This part joins the six arms of a spraying drone and carries its legs. Datum: the centre, in the plane of the arms' axes.

- Arms: hexagonal aluminium tubes, 32 mm across flats, flats up and down, every 60° from +x. Their inner ends are 47 mm from the centre. Each is tapped M4 in its top flat at 60 and 96 mm.
- Load: up to 115 N upward on each arm, 702 mm out.
- Legs: four sockets below, with a 2.2 mm shell between that lies against this part 23 mm below the datum; each is held by four 3.9 mm tapping screws at x = ±75 (y = ±62 ±10) and x = ±91 (y = ±62 ±18). A hard landing puts 390 N on each of two legs.
- A hexagonal circuit board, 80 mm across flats, lies in the middle below the arms; their leads plug in from above. Its underside is 29 mm down, on four 2.9 mm tapping screws 39 mm out at 30°, 150°, 210° and 330°. Two battery leads reach it from below, at x = ±14.
- Canopy: six M3 screws in inserts, 121 mm out above the arms and 24 mm up, and a 2.9 mm tapping screw in each end (x = 0), 6 mm up. Its gasket lies on the rim, 23 mm up.
- Also on top, 23 mm up: a deck on four M3 pillars, 55 mm out at 30°, 150°, 210° and 330°, and two modules, 40 x 28 mm, taped on at y = ±88.
- Cables pass through the plate 67 mm out at 30°, 150° and 330°, and at y = -123. A lamp, 24 x 14 mm, sits in the shell's -y end, 10 mm down, and reaches in to y = -130.
- Room: 272 x 278 mm, from 42 below to 30 above.
- 2,000 a year.

Six sockets at exact angles, plus bosses for everything else, suit one moulding, and 2,000 a year justify its tool. Glass-filled nylon gives the stiffness.

Each socket holds its arm from 47 to 131.5 mm. The thrust therefore presses on the socket's inner end with 115 x 570 / 84.5 = 776 N, so I keep the sockets as long as the room allows. Six cores sliding outward would make a complicated tool. Instead each socket is open above and below in turn, in six bands, and the mould's halves shut on each other at 3° between them. Only the screw holes in the two ends lie across the draw; they are drilled afterwards.

A 3 mm plate in the middle plane carries 2 mm ribs on both faces; under the two modules it lies at the top instead, as their seat. A pair of long ribs runs along each arm, 25 mm from its axis, to a hexagonal well, 88 mm across, that holds the board. An inner pair, 9.5 mm from the axis, stands only on the closed bands, as the sockets' openings cut through it, so the outer pair leads the bending to the well. The well's floor is 35 mm down, so twelve curved gussets lead the outer ribs' lower edges into it. Notches in the well's wall let the leads in.

The model, in build123d:

```python
"""Centre body."""

from math import cos, pi, radians, sin, tan
from build123d import *

X, Y, Z = Vector(1, 0, 0), Vector(0, 1, 0), Vector(0, 0, 1)
ON_BASE = (Align.CENTER, Align.CENTER, Align.MIN)
CUT, APART = Mode.SUBTRACT, Mode.PRIVATE
DRAFT = 0.6
M4_CLEAR = 4.5
ARM_ANGLES = range(0, 360, 60)
SHELL_R, SHELL_END, SHELL_WALL, SHELL_DRAFT = 138, 141, 2.2, 3
SHELL_PLAN = [(SHELL_R, 32), (120, 56), (97, 103.3), (43, 134.5), (0, SHELL_END)]
CANOPY_SCREW_R, CANOPY_SEAT, END_SCREW_Z, END_PAD = 121, 24, 6, SHELL_END - SHELL_WALL - 0.4
LAMP_W = 20
BODY_INSET, BODY_HALF, BODY_RIM, BODY_WALL, RIB = 6.5, 23, 3.2, 3, 2
RING_RIBS, ARM_RIBS, LEG_RIB_L = (78, 96, 114), (9.5, 25), 55
GUSSET_R, GUSSET_TO = 35, 76  # the long ribs sweep down to the well's floor
WELL_AF, WELL_FLOOR, WELL_BOSS_Z, SPRUE_Y = 88, -35, -40, 18
ARM_SCREWS = (60, 96)
SOCKET_BANDS = (47, 53, 69, 87, 105, 116, 134)  # each socket closes below and above its arm in turn
BAND_LAP = 0.7  # lets the mould's halves shut on each other at 3 degrees between the bands
POST_R = 55
POST_ANGLES = (30, 150, 210, 330)
CABLE_PORT_R, CABLE_PORT_D, CABLE_PORT_ANGLES, LEAD_PORT_X, LEAD_PORT_D = 67, 12, (30, 150, 330), 14, 23
BUS_Z = -29
BUS_SCREW_R = 39
PAD_PORT = (0, -123)
HEX_AF = 32
HEX_CORNER = 5
HEX_FROM = 47
BORE_D = 27
LEG_Y = 62
SOCKET_SCREWS = [(91, -18), (91, 18), (75, -10), (75, 10)]


def polar(r, angle):
    return r * cos(radians(angle)), r * sin(radians(angle))


def slope(angle):
    return tan(radians(angle))


def both_sides(half):
    """A closed outline from its right half."""
    return half + [(-x, y) for x, y in reversed(half) if x]


def all_round(quarter):
    """A closed outline from its first quarter."""
    return both_sides([(x, -y) for x, y in reversed(quarter)] + quarter)


def inset_points(points, by):
    """The corners of an anticlockwise outline whose sides are moved inward."""
    corners, moved = [Vector(p) for p in points], []
    for a, b, c in zip(corners[-1:] + corners, corners, corners[1:] + corners):
        m, n = Z.cross(b - a).normalized(), Z.cross(c - b).normalized()
        moved.append(tuple(b + (m + n) * (by / (1 + m.dot(n))))[:2])
    return moved


def outline(points, corner=0, plane=Plane.XY):
    with BuildSketch(plane) as sketch:
        Polygon(*points, align=None)
        if corner:
            fillet(sketch.vertices(), corner)
    face = sketch.sketch.face()
    return face if face.normal_at().dot(plane.z_dir) > 0 else -face


def oblong(x0, x1, y0, y1):
    return [(x0, y0), (x1, y0), (x1, y1), (x0, y1)]


def level(z):
    return Plane.XY.offset(z)


def hexagon(flats, corner=0, plane=Plane.XY, turn=0):
    return outline([polar(flats / 2 / cos(pi / 6), turn + a) for a in ARM_ANGLES], corner, plane)


def arm_section(grow, x):
    """The inner arm's outline, larger by grow on each side, across x."""
    return hexagon(HEX_AF + 2 * grow, HEX_CORNER + grow, Plane.YZ.offset(x))


def pegs(places, way, d, length, draft=0, mode=Mode.ADD):
    """Round bosses or holes from each place along a way; they narrow by the draft."""
    with Locations(*[Plane(Vector(at), z_dir=way) for at in places]):
        if draft:
            return Cone(d / 2, d / 2 - length * slope(draft), length, align=ON_BASE, mode=mode).solids()
        return Cylinder(d / 2, length, align=ON_BASE, mode=mode).solids()


def peg(at, way, d, length, draft=0, mode=Mode.ADD):
    pegs([at], way, d, length, draft, mode)


def drafted(face, way, draft):
    """A face drawn along a way, with its sides leaning in by the draft."""
    prism = Solid.extrude(face, way)
    sides = [side for side in prism.faces() if abs(side.normal_at().dot(way)) < 0.01]
    return prism.draft(sides, Plane(face.center(), z_dir=way), draft) if draft else prism


def pad(points, z0, z1, corner=0, draft=0, mode=Mode.ADD):
    """An outline drawn from z0 to z1; it narrows by the draft."""
    add(drafted(outline(points, corner, level(z0)), Z * (z1 - z0), draft), mode=mode)


def shell_plan(inset):
    return inset_points(all_round(SHELL_PLAN), inset)


def socket_screws():
    return [(sx * x, sy * LEG_Y + y) for sx in (1, -1) for sy in (-1, 1) for x, y in SOCKET_SCREWS]


def rib_cells(under):
    """The pockets between the ribs of one side of the centre body."""
    with BuildSketch() as rings:
        for r in reversed(RING_RIBS):
            RegularPolygon(r + RIB / 2, 12, major_radius=False, rotation=15)
            RegularPolygon(r - RIB / 2, 12, major_radius=False, rotation=15, mode=CUT)
        for angle in POST_ANGLES:  # the rings stop short at the waist, and where the legs are screwed on
            start = POST_R if under else RING_RIBS[1] + 6
            with Locations(Rot(0, 0, angle)):
                Polygon(*[(r, side * (r - 2 * ARM_RIBS[1]) * slope(30)) for r, side in ((start, 1), (start, -1), (SHELL_R, -1), (SHELL_R, 1))], align=None, mode=CUT)
    with BuildSketch() as cells:
        add(outline(shell_plan(BODY_INSET + BODY_RIM)))
        add(hexagon(2 * HEX_FROM, turn=30), mode=CUT)
        add(rings.sketch, mode=CUT)
        with PolarLocations(HEX_FROM + 49, 6), Locations(*[(0, side * y) for y in ARM_RIBS for side in (1, -1)]):
            Rectangle(100, RIB, mode=CUT)
        if under:
            with Locations(*[(side * x, way * (ARM_RIBS[1] + LEG_RIB_L / 2)) for x, _ in SOCKET_SCREWS[::2] for side in (1, -1) for way in (1, -1)]):
                Rectangle(RIB, LEG_RIB_L, mode=CUT)
        else:
            with Locations(*[Rot(0, 0, angle) * Pos(RING_RIBS[0] + 30, 0) for angle in POST_ANGLES]):
                Rectangle(60, RIB, mode=CUT)
    return [face for face in cells.faces() if face.area > 30]


def body_holes():
    """The holes that are moulded through the centre body."""
    return (pegs([(*polar(r, a), CANOPY_SEAT) for a in ARM_ANGLES for r in ARM_SCREWS], -Z, M4_CLEAR, 9, DRAFT, APART)
            + pegs([(*at, -BODY_WALL / 2) for at in [polar(CABLE_PORT_R, a) for a in CABLE_PORT_ANGLES] + [PAD_PORT]], Z, CABLE_PORT_D, BODY_WALL, mode=APART)
            + pegs([(x, 0, WELL_FLOOR) for x in (-LEAD_PORT_X, LEAD_PORT_X)], -Z, LEAD_PORT_D, BODY_WALL, mode=APART))


def rib_gussets():
    """They lead the arms' bending from the long ribs into the floor of the well."""
    with BuildPart() as gusset:
        pad(oblong(WELL_AF / 2 + 1, GUSSET_TO, -RIB / 2, RIB / 2), -BODY_HALF, WELL_FLOOR - BODY_WALL, 0, DRAFT)
        peg((GUSSET_TO, -RIB, -BODY_HALF - GUSSET_R), Y, 2 * GUSSET_R, 2 * RIB, mode=CUT)
    return [Rot(0, 0, a) * Pos(0, side * ARM_RIBS[1]) * gusset.part for a in ARM_ANGLES for side in (1, -1)]


def centre_body_moulding():
    posts, seats = [(*polar(POST_R, a), BODY_HALF) for a in POST_ANGLES], [(*polar(CANOPY_SCREW_R, a), CANOPY_SEAT) for a in ARM_ANGLES]
    board_screws, leg_screws = [(*polar(BUS_SCREW_R, a), BUS_Z) for a in POST_ANGLES], [(*at, -BODY_HALF) for at in socket_screws()]
    pockets = []
    for under in (False, True):
        for cell in rib_cells(under):
            x, y, _ = cell.center()
            flat_top = abs(y) < RING_RIBS[-1] and abs(x) < 5
            if under:
                pockets.append(drafted(Pos(0, 0, -BODY_HALF) * cell, Z * (2 * BODY_HALF - BODY_WALL if flat_top else BODY_HALF - BODY_WALL / 2), DRAFT))
            elif not flat_top:
                pockets.append(drafted(Pos(0, 0, BODY_HALF) * cell, Z * (BODY_WALL / 2 - BODY_HALF), DRAFT))
    with BuildPart() as barrel:
        extrude(arm_section(BODY_WALL, HEX_FROM - 1), SHELL_R - BODY_INSET - HEX_FROM)
        pegs([(r, 0, CANOPY_SEAT) for r in ARM_SCREWS], -Z, 9.5, 6, -DRAFT)
        peg(seats[0], -Z, 8, 6, -DRAFT)
    with BuildPart() as body:
        for z in (BODY_HALF, -BODY_HALF):
            pad(shell_plan(BODY_INSET - 0.25), 0, z, 0, DRAFT)
        for side in (1, -1):
            pad([(side * x, side * y) for x, y in both_sides([(3.5, END_PAD - 5), (3.5, END_PAD - 0.4), (1.5, END_PAD)])], 0, END_SCREW_Z + 4, 0, SHELL_DRAFT)
        extrude(-hexagon(2 * HEX_FROM - 1, 0, level(-BODY_HALF), 30), BODY_WALL - WELL_FLOOR - BODY_HALF, taper=DRAFT)
        extrude(-hexagon(WELL_AF, 0, level(BODY_HALF), 30), BODY_HALF - WELL_FLOOR, taper=DRAFT, mode=CUT)
        pegs(board_screws, -Z, 6.5, BUS_Z - WELL_FLOOR + 1, -DRAFT)
        pegs([(x, y, WELL_BOSS_Z) for x, y, _ in board_screws + [(0, SPRUE_Y, 0)]], Z, 7, WELL_FLOOR - WELL_BOSS_Z - 1, -2)
        pad(oblong(-LAMP_W / 2 - 5, LAMP_W / 2 + 5, -SHELL_END, 13 - SHELL_END), -BODY_HALF, -2, 0, DRAFT, CUT)
        add(pockets, mode=CUT)
        add(rib_gussets())
        add([Rot(0, 0, a) * barrel.part for a in ARM_ANGLES] + list(pegs(posts, -Z, 8, BODY_HALF, -DRAFT, APART) + pegs(leg_screws, Z, 8, BODY_HALF, -DRAFT, APART)))
        add(arm_sockets() + list(body_holes() + pegs(posts, -Z, 4, 6, mode=APART) + pegs(posts, -Z, 3.9, BODY_HALF - 1, 0.5, APART)
                                 + pegs(seats, -Z, 4, 6, mode=APART) + pegs(leg_screws, Z, 3.3, BODY_HALF - 1, 0.5, APART) + pegs(board_screws, -Z, 2.4, 8.8, 0.5, APART)), mode=CUT)
    return body.part


def socket_bands():
    """Each band of an arm's socket: where it starts and ends, and the side to which it is open."""
    return [(start, end, (-1) ** i) for i, (start, end) in enumerate(zip(SOCKET_BANDS, SOCKET_BANDS[1:]))]


def arm_sockets():
    """The room for each inner arm, with the notch for its leads in the wall of the well."""
    half, notch = arm_section(0.5, 0).bounding_box().max.Y, BORE_D / 2 - 1
    with BuildPart() as room:
        extrude(arm_section(0.1, HEX_FROM), SHELL_R - HEX_FROM)
        peg((HEX_FROM, 0, 0), -X, 2 * notch, HEX_FROM - WELL_AF / 2 + 1)
        pad(oblong(WELL_AF / 2 - 1, HEX_FROM + 1, -notch - 0.2, notch + 0.2), 0, BODY_HALF + 2, 0, -DRAFT)
        for start, end, side in socket_bands():
            pad(oblong(start - BAND_LAP, end + BAND_LAP, -half, half), 0, side * (BODY_HALF + 0.5), 0, -DRAFT)
    return [Rot(0, 0, a) * room.part for a in ARM_ANGLES]


with BuildPart() as body:
    add(centre_body_moulding())
    for way in (Y, -Y):
        peg(way * SHELL_END + Z * END_SCREW_Z, -way, 2.3, 12, mode=CUT)

result = body.part
```
